Copper coils are needle-wound straight onto the twelve teeth of a servo motor's stator. At the front end something must keep the wire off the steel and hold the end turns in shape. One a motor, 12,000 a year.

Heights are from the stack's end face, radii from the shaft axis:
- Teeth 5.6 mm wide, from radius 20.7 to 33.6 mm, 30° apart.
- Slot liners, 0.2 mm thick with 0.03 mm play, line the slots and stand 1.1 mm out of the stack. They must not creep lengthwise.
- Wire 0.65 mm over enamel: six layers at the outer end of the tooth, two at the inner.
- Three 2 mm holes in the stack at radius 35.3 mm, on tooth centre lines 120° apart.
- Housing bore 74.6 mm; the rotor's space reaches radius 19.3 mm; a bearing hub begins at 10.5 mm.
- Up to 133 °C, later potted in epoxy.

At 133 °C, under winding tension, the plastic has to stay stiff in thin sections, so it is PPS with 40% glass, moulded as one ring for all twelve teeth.

Each tooth gets a half-round saddle of 3.03 mm radius. That is half the tooth plus play and liner, so the wire runs from liner to saddle without a step. Six layers reach 1.2 + 3.03 + 3.9 = 8.1 mm, so the outer cheek is 8.5 mm high. Two layers reach 5.5 mm, so the inner one is 6 mm. The inner cheek starts at radius 19.45 mm, just outside the rotor's space.

The saddles start from ledges 1.2 mm up, which stop the liners 0.1 mm beyond their ends. Below the ledges the feet taper and lead in between the liners. The mould parts at these ledges. The saddles are hollow underneath, with 1.5 mm left at the crown. Three tapered pegs, 2.5 mm long, set the angle, and the 74 mm rim clears the housing by 0.3 mm.

CAD program (FreeCAD, mm):

```python
"""Front insulator. A ring with a saddle and two cheeks for each coil, on a tapered foot; three pegs clock it on the stack."""

import math

import FreeCAD as App
import Part
from FreeCAD import Vector

SLOTS = 12
TOOTH_W = 5.6
TOOTH_TIP = 20.7
TOOTH_ROOT = 33.6
PEG_R = 35.3
PEG_D = 1.8
PEG_L = 2.5
LINER_T = 0.2
LINER_PLAY = 0.03
INSULATOR_D, INSULATOR_T, INSULATOR_WALL, CHEEK_H = 74, 2.6, 1.2, 8.5
LEDGE_H, FOOT_TAPER = 1.2, 12  # the saddles' feet lead in between the liners, and their ledges stop them
POSTS = 3
SADDLE_R = TOOTH_W / 2 + LINER_PLAY + LINER_T
Z = Vector(0, 0, 1)

root, tip = TOOTH_ROOT + 0.05, TOOTH_TIP - 0.05


def rectangle(middle, length, width, radius, z):
    x, y = length / 2 - radius, width / 2 - radius
    centres = [Vector(middle + sx * x, sy * y, z) for sx, sy in ((1, 1), (-1, 1), (-1, -1), (1, -1))]
    if radius == 0:
        return Part.makePolygon(centres + centres[:1])
    corners = []
    for i, centre in enumerate(centres):
        angles = [math.radians(90 * i + a) for a in (0, 45, 90)]
        corners.append([centre + Vector(radius * math.cos(a), radius * math.sin(a), 0) for a in angles])
    edges = []
    for corner, following in zip(corners, corners[1:] + corners[:1]):
        edges.append(Part.Arc(*corner).toShape())
        edges.append(Part.LineSegment(corner[2], following[0]).toShape())
    return Part.Wire(edges)


def tapered_block(middle, length, width, radius, z, height, taper):
    """A block that narrows from z to z + height; a negative height goes down."""
    inset = abs(height) * math.tan(math.radians(taper))
    start = rectangle(middle, length, width, radius, z)
    end = rectangle(middle, length - 2 * inset, width - 2 * inset, max(radius - inset, 0), z + height)
    return Part.makeLoft([start, end], True, True)


def polygon(apothem, z):
    radius = apothem / math.cos(math.pi / SLOTS)
    angles = [math.pi / SLOTS * (2 * i + 1) for i in range(SLOTS)]
    points = [Vector(radius * math.cos(a), radius * math.sin(a), z) for a in angles]
    return Part.makePolygon(points + points[:1])


def tapered_ring(height, taper):
    """The ring from the ledge up, or down for a negative height; both its walls lean into it."""
    inset = abs(height) * math.tan(math.radians(taper))
    outside = Part.makeCone(INSULATOR_D / 2, INSULATOR_D / 2 - inset, abs(height),
                            Vector(0, 0, LEDGE_H), Vector(0, 0, math.copysign(1, height)))
    opening = Part.makeLoft([polygon(root, LEDGE_H), polygon(root + inset, LEDGE_H + height)], True, True)
    return outside.cut(opening)


# tooth
x = tip - 0.5
left, top, right = Vector(x, -SADDLE_R, LEDGE_H), Vector(x, 0, LEDGE_H + SADDLE_R), Vector(x, SADDLE_R, LEDGE_H)
profile = Part.Wire([Part.Arc(left, top, right).toShape(), Part.LineSegment(right, left).toShape()])
saddle = Part.Face(profile).extrude(Vector(root - tip + 1, 0, 0))
parts = [tapered_block((root + tip) / 2, root - tip + 1.4, TOOTH_W, 0, LEDGE_H, -LEDGE_H, FOOT_TAPER)]
for middle, width, height in ((tip - INSULATOR_WALL / 2, 8.4, 6), (root + INSULATOR_WALL / 2 + 0.1, 13, CHEEK_H)):
    parts.append(tapered_block(middle, INSULATOR_WALL, width, 0.4, LEDGE_H, height - LEDGE_H, 0.8))
    parts.append(tapered_block(middle, INSULATOR_WALL, width, 0.4, LEDGE_H, -LEDGE_H, FOOT_TAPER / 2))
tooth = saddle.multiFuse(parts).removeSplitter()
tooth = tooth.cut(tapered_block((root + tip) / 2, root - tip - 0.6, TOOTH_W - 2 * INSULATOR_WALL, 1,
                                0, LEDGE_H + SADDLE_R - 1.5, 10))

# insulator
ring = tapered_ring(INSULATOR_T - LEDGE_H, 1).fuse(tapered_ring(-LEDGE_H, FOOT_TAPER))
teeth = [tooth.rotated(Vector(0, 0, 0), Z, 360 / SLOTS * i) for i in range(SLOTS)]
peg = Part.makeCone(PEG_D / 2 - 0.15, PEG_D / 2, PEG_L, Vector(PEG_R, 0, -PEG_L))
pegs = [peg.rotated(Vector(0, 0, 0), Z, 360 / POSTS * i) for i in range(POSTS)]
insulator = ring.multiFuse(teeth).removeSplitter()
insulator = insulator.multiFuse(pegs).removeSplitter()

result = insulator
Part.show(result)
```
